We need a mechanical end stop for a robot's shoulder, 600 a year, two per robot. It sits in an iron ear and catches a lug on the swinging arm.

Take the floor of the ear's counterbore as zero. The counterbore is 30 mm across and 2 mm deep. Behind it a 24 mm reamed hole runs 44 mm, open at the back. At one of the two ears a motor, held by four screws, stands less than 60 mm behind that opening. The lug arrives sideways and covers everything from 24 mm outward; stay within 60 mm. A polyurethane sleeve, 25 mm outside, 26 mm long and bored to suit, goes over your part where the lug strikes.

A full-speed run-in brings about 275 J. Ear and lug are safe to 30 kN, so your part must give way first without breaking off. A fitter replaces it on site with hand tools.

The part has to be the weak link, and a tough one. I choose 42CrMo4, tempered but not surface-hardened, so that it bends instead of snapping.

The horn is 16 mm across and reaches 42 mm from the seat, so the lug overlaps it by 18 mm. I estimate that it yields at about 29 kN and takes up about 275 J in bending by 30°; both need a test. A 2 mm radius at its root avoids a sharp notch where it bends.

The shank is 42 mm long and ground 0.035 mm over 24 mm for a press fit in iron. A 28 × 2 mm collar sets the depth and lies flush in the counterbore. For replacement, the open hole lets a punch in from behind; at the ear with the motor, the fitter must take the motor off first, as it leaves no room for punch and hammer. An M6 thread in the tip takes a puller, but may be too weak to free the press fit alone, and on a bent horn it points about 30° aside, so there the punch must do the work. Everything is round, so it is turned from bar.

The part in CadQuery (millimetres):

```python
"""Stop pin."""

import math
import cadquery as cq

PITCH = {3: 0.5, 4: 0.7, 5: 0.8, 6: 1, 8: 1.25, 10: 1.5, 12: 1.75, 16: 2}


def tap_drill(d, pitch):
    return math.ceil(round((d - pitch) * 10, 3)) / 10


HORN = (16, 28)
J2_HORN = HORN[0]
PIN_REACH = 40
PIN_ROOT = 2
J2_PIN_GRIP = 0.035
PIN_SHANK = (24, 42)
PIN_COLLAR = (28, 2)
PIN_PULLER = (6, 10)


def pin_profile(horn, grip):
    """A stop pin; its collar bears on z = 0."""
    r, shank, (collar, top), tip = horn / 2, (PIN_SHANK[0] + grip) / 2, PIN_COLLAR, PIN_COLLAR[1] + PIN_REACH
    return (
        cq.Workplane("XZ")
        .moveTo(0, -PIN_SHANK[1])
        .lineTo(shank - 1, -PIN_SHANK[1])
        .lineTo(shank, 1 - PIN_SHANK[1])
        .lineTo(shank, 0)
        .lineTo(collar / 2, 0)
        .lineTo(collar / 2, top)
        .lineTo(r + PIN_ROOT, top)
        .tangentArcPoint((r, top + PIN_ROOT), relative=False)
        .lineTo(r, tip - 1)
        .lineTo(r - 1, tip)
        .lineTo(0, tip)
        .close()
    )


d, depth = PIN_PULLER
pitch = PITCH[d]

result = (
    pin_profile(J2_HORN, J2_PIN_GRIP)
    .revolve(360, (0, 0), (0, 1))
    .faces(">Z")
    .workplane(origin=(0, 0, 0))
    .cboreHole(tap_drill(d, pitch), d, depth, depth + 2 * pitch)  # the drill goes deeper than the tap
)
```
